- Carries one motor of a folding drone and swings 115° about an upright hinge. 20,000 a year.
- Datum: hinge axis, x along the arm, z up, in mm.
- Hinge: 3 x 14 steel pin from z 1.4, fixed in the arm. A 6.6 mm body boss ends at z 5.0 below; a 7 x 0.5 washer lies on the arm at z 10.3.
- Within 17 mm of the axis, the body's sill is at z 3.5, and the edge of its top shell at z 10.7.
- Motor axis (73.8, 3.8), seat z 6: three M1.6 screws at radius 6.2, at 0, 120 and 240°. The motor's 5.2 mm tube reaches down to z 5, and its 18 mm bell turns above z 10.6.
- A sprung nose, radius 1.75, presses with 6.4 N at 150° (open) and 265° (folded), seated 6.55 from the axis.
- Body walls stop the arm's sides at both ends.
- Three 1 mm motor leads run inside and leave upward near the pin.
- A cover with the landing leg closes the arm from below. Two 1.7 mm thread-forming screws hold it, at (27.5, 3.8) and (52.8, 3.8), in bosses that end at z 2.8.
- Loads: 0.77 N lift, 9 mN m reaction.

The leads have to lie inside, so the arm is a channel, open below for laying them in and for drawing from a mould. ABS suits it: where the section is shallowest beyond the hub, at x = 16.5, the lift gives 44 N mm on about 21 mm³, or 2.1 MPa.

The channel is 9.8 mm wide with 1.2 mm walls. It is 11.5 mm deep outboard and steps up to z 4.1 near the hinge to pass over the sill. A rib at x = 13 backs the side wall against the open stop and leaves the leads a way past.

The hub has a 7.5 mm radius and a 2.92 mm bore that grips the pin. Two V notches sit at 146 and 269°, 4° beyond the nose's positions, so the nose rests on a flank and keeps pushing the arm onto its stop: 6.4 x tan 36° x 8.3 = 39 mN m, four times the motor's reaction.

The motor sits in a 20.3 mm cup on a 1.4 mm floor, and the cup ends 0.3 mm under the bell.

The part in CadQuery (millimetres):

```python
"""Front arm right."""

import math
import cadquery as cq

WALL = 1.2
PRESSED = 0.08  # interference of moulded press fits
DRAFT, RIB_DRAFT, BOSS_DRAFT = 0.7, 0.55, 0.8
PILOT_D = 1.35
BOSS_D = 3.8
OPEN = 30
FOLD = 115
LENGTH, STEP = 73.8, (16.5, 23)
OFFSET, ARM_W = 3.8, 9.8
ROOT_Z, ROOT_TOP, CROWN_Z = 4.1, 10.3, 11.5
HUB_R, HEEL, HUB_RIBS = 7.5, 2.5, (45, 146)
STOP_RIB = (13, 2.6)  # backs the wall where it meets its stop, and leaves a way for the leads
CREASE, CREASE_SKEW = 19, 38
CUP_D, CUP_BORE, CUP_FLOOR, CUP_SEAT = 20.3, 18, 4.6, 6
LEAD_R = 4.4
LEAD_SLOT = (6.6, 2.6)
LEAD_ANGLE = 180 - OPEN + FOLD / 2
HAT_Z = 2.8
PIN_D = 3
PIN_BOSS_Z = 5.1
NOTCH_R = 5.85
NOTCH_SLOPE = 32
NOTCH_LIP = 0.4
NOTCH_LEAD = 4
NOTCHES = (180 - OPEN - NOTCH_LEAD, 180 - OPEN + FOLD + NOTCH_LEAD)
TUBE_D = 5.2
LUG_R = 6.2
LUG_ANGLES = (0, 120, 240)
M16 = 1.6
FAR = 100

CUP = [(LENGTH, OFFSET)]
COVER_SCREWS = [(STEP[1] + 4.5, OFFSET), (LENGTH - 21, OFFSET)]


def polar(r, angle, about=(0, 0)):
    return about[0] + r * math.cos(math.radians(angle)), about[1] + r * math.sin(math.radians(angle))


def taper(height, draft=DRAFT):
    return abs(height) * math.tan(math.radians(draft))


def level(z):
    return cq.Workplane("XY", origin=(0, 0, z))


def turn(body, angle):
    return body.rotate((0, 0, 0), (0, 0, 1), angle)


def posts(places, d, start, end, draft=BOSS_DRAFT):
    """Round bosses or cored holes, d across at start and narrowing toward end."""
    height = abs(end - start)
    base, way = cq.Vector(0, 0, start), cq.Vector(0, 0, end - start)
    if draft:
        post = cq.Solid.makeCone(d / 2, d / 2 - taper(height, draft), height, base, way)
    else:
        post = cq.Solid.makeCylinder(d / 2, height, base, way)
    return cq.Workplane("XY").pushPoints(places).eachpoint(lambda loc: post.moved(loc))


def notch(apex, slope, angle, start, end):
    """A V-shaped cutter for the hub's rim, with its apex as given at ROOT_Z and widening upward."""
    apex -= taper(end - ROOT_Z, BOSS_DRAFT) / math.cos(math.radians(slope))
    x, y = polar(6, 90 - slope, (apex, 0))
    cutter = (
        level(end)
        .polyline([(apex, 0), (x, -y), (12, -y), (12, y), (x, y)])
        .close()
        .extrude(start - end, taper=BOSS_DRAFT)
    )
    return turn(cutter, angle)


def notch_lip():
    """Apex and slope of the wider V that chamfers both edges of a notch."""
    flank = 90 - NOTCH_SLOPE
    across, along = polar(NOTCH_R, flank)[::-1]
    reach = math.sqrt(HUB_R**2 - across**2) - along
    edge = polar(reach, flank, (NOTCH_R, 0))
    inner = polar(reach - NOTCH_LIP, flank, (NOTCH_R, 0))
    outer = polar(HUB_R, math.degrees(math.atan2(edge[1], edge[0]) + NOTCH_LIP / HUB_R))
    lean = (outer[0] - inner[0]) / (outer[1] - inner[1])
    return inner[0] - inner[1] * lean, math.degrees(math.atan(lean))


def hub(inset, start, end):
    """The hub, with two notches for the detent spring's nose: one for the open arm, one for the folded."""
    drum = posts([(0, 0)], 2 * (HUB_R - inset + taper(ROOT_Z - start, BOSS_DRAFT)), start, end)
    apex = NOTCH_R - inset / math.cos(math.radians(NOTCH_SLOPE))
    for angle in NOTCHES:
        drum = drum.cut(notch(apex, NOTCH_SLOPE, angle, start, end))
        if not inset:
            drum = drum.cut(notch(*notch_lip(), angle, start, end))
    return drum


def leaf_lead_in():
    """A chamfer under the open arm's notch, which pushes the detent spring aside at assembly."""
    apex, flank, grow = NOTCH_R + 0.3, 90 - NOTCH_SLOPE, 0.95
    back = grow / math.cos(math.radians(NOTCH_SLOPE))
    longer = (grow + back) / math.cos(math.radians(flank))

    def triangle(tip, side, z):
        x, y = polar(side, flank, (tip, 0))
        return cq.Wire.makePolygon([cq.Vector(tip, 0, z), cq.Vector(x, -y, z), cq.Vector(x, y, z)], close=True)

    wedge = cq.Solid.makeLoft(
        [triangle(apex - back, 5 + longer, ROOT_Z - 0.2), triangle(apex, 5, ROOT_Z + 1.4)], True
    )
    return turn(cq.Workplane(obj=wedge), NOTCHES[0])


def beam(start, end, inset=0.0):
    """The arm's crowned section, from start to end along it."""
    half, top = ARM_W / 2 - inset, CROWN_Z - inset
    foot, shoulder = half + taper(2), half - taper(top - 2.2)
    # the shoulders bulge by 0.25
    dx, dz = shoulder - (half - 1), 1.2
    chord = math.hypot(dx, dz)
    bulge = (shoulder - dx / 2 + 0.25 * dz / chord, top - 1.6 + 0.25 * dx / chord)
    bar = (
        cq.Workplane("YZ", origin=(start - 1, OFFSET, 0))
        .moveTo(-foot, -2)
        .lineTo(foot, -2)
        .lineTo(shoulder, top - 2.2)
        .threePointArc(bulge, (half - 1, top - 1))
        .threePointArc((0, top), (1 - half, top - 1))
        .threePointArc((-bulge[0], bulge[1]), (-shoulder, top - 2.2))
        .close()
        .extrude(end - start + 1)
    )
    heel = (
        cq.Workplane("XZ")
        .polyline([(-30, -5), (start - taper(ROOT_Z + 5), -5), (start + taper(20 - ROOT_Z), 20), (-30, 20)])
        .close()
        .extrude(30, both=True)
    )
    return bar.cut(heel)


def under_arm():
    """All below the arm's rim, which steps up toward the hinge."""
    near, far = STEP
    return (
        cq.Workplane("XZ")
        .polyline([(-20, ROOT_Z), (near, ROOT_Z), (far, 0), (FAR, 0), (FAR, -FAR), (-20, -FAR)])
        .close()
        .extrude(FAR, both=True)
    )


def root_flat(inset=0.0):
    """Flattens the crown near the hinge, up to a slanted crease."""
    z = ROOT_TOP - inset
    wedge = (
        cq.Workplane("XZ")
        .polyline([(-40, z), (inset / 8, z), (12, z + 3), (-40, z + 3)])
        .close()
        .extrude(30, both=True)
    )
    return turn(wedge, CREASE_SKEW).translate((CREASE, OFFSET, 0))


def web():
    """Fills the corner between the hub and the arm, with a hollow outer side."""
    root, a, b, bow = (4, 0), (5.6, -4.6), (12.5, OFFSET - ARM_W / 2 + 0.3), 0.7
    dx, dy = b[0] - a[0], b[1] - a[1]
    chord = math.hypot(dx, dy)
    r = (chord**2 / 4 + bow**2) / (2 * bow)
    centre = ((a[0] + b[0]) / 2 + dy / chord * (r - bow), (a[1] + b[1]) / 2 - dx / chord * (r - bow))
    beyond = [tuple(o + 1.2 * (p - o) for o, p in zip(root, end)) for end in (a, b)]
    return (
        level(ROOT_Z)
        .polyline([root, *beyond])
        .close()
        .extrude(ROOT_TOP - 0.9 - ROOT_Z, taper=DRAFT)
        .cut(posts([centre], 2 * r, ROOT_Z, ROOT_TOP, draft=-DRAFT))
    )


def arm_room(inset=WALL):
    """The channel, the hollow hub and the well under the motor."""
    floor = CUP_FLOOR + WALL - inset
    return (
        beam(HEEL + inset + 1, LENGTH, inset)
        .cut(root_flat(inset))
        .cut(posts(CUP, CUP_D + 2 * inset - 2.2, floor, 20, draft=-14))
        .union(hub(inset - 0.2, 0, ROOT_TOP - inset))
        .union(posts(CUP, CUP_BORE + 0.05 + 2 * (WALL - inset), -2, floor))
    )


body = (
    beam(HEEL, LENGTH)
    .cut(root_flat())
    .cut(posts(CUP, CUP_D + 0.6, ROOT_TOP, 14, draft=-35))
    .union(hub(0, ROOT_Z, ROOT_TOP))
    .union(web())
    .union(posts(CUP, CUP_D, 0, ROOT_TOP))
    .cut(under_arm())
    .cut(posts(CUP, CUP_BORE, CUP_SEAT, 14, draft=-BOSS_DRAFT))
    .cut(arm_room())
    .cut(leaf_lead_in())
)

# pin boss with two ribs, the leads' slots, motor screw holes and the cover's bosses
rib_room = arm_room(WALL / 2)
rib_height = ROOT_TOP - PIN_BOSS_Z - 0.3
for angle in HUB_RIBS:
    rib = level(ROOT_TOP).center(7, 0).rect(14, WALL).extrude(-rib_height, taper=RIB_DRAFT)
    body = body.union(turn(rib, angle).intersect(rib_room))
x, y = STOP_RIB
stop_rib = level(ROOT_TOP).center(x, (y + ARM_W) / 2).rect(WALL, ARM_W - y).extrude(-rib_height, taper=RIB_DRAFT)
body = body.union(stop_rib.intersect(rib_room))

body = (
    body.union(posts([(0, 0)], PIN_D + 2.6, ROOT_TOP - 0.5, PIN_BOSS_Z))
    .cut(posts([(0, 0)], PIN_D - PRESSED, ROOT_TOP, 0, draft=0))
    .cut(posts([(0, 0)], PIN_D + 0.8, ROOT_TOP, ROOT_TOP - 0.4, draft=45))
)

hub_slot = level(ROOT_TOP - 2).center(LEAD_R, 0).slot2D(*LEAD_SLOT, 90).extrude(16 - ROOT_TOP)
cup_slot = level(CUP_FLOOR - 1).center(LENGTH - LUG_R, OFFSET).slot2D(*LEAD_SLOT, 90).extrude(CUP_SEAT - CUP_FLOOR + 2)
lugs = [polar(LUG_R, a, CUP[0]) for a in LUG_ANGLES]
body = (
    body.cut(turn(hub_slot, LEAD_ANGLE))
    .cut(cup_slot)
    .cut(posts(lugs, M16 + 0.2, CUP_FLOOR - 1, CUP_SEAT + 1, draft=0))
    .cut(posts(CUP, TUBE_D + 0.1, CUP_FLOOR - 1, CUP_SEAT + 1, draft=0))
)

# cored holes for thread-forming screws
pilot_end = CROWN_Z - WALL - 0.4
result = (
    body.union(posts(COVER_SCREWS, BOSS_D, CROWN_Z - 0.8, HAT_Z))
    .cut(posts(COVER_SCREWS, PILOT_D + taper(pilot_end - HAT_Z, RIB_DRAFT), HAT_Z, pilot_end, RIB_DRAFT))
)
```
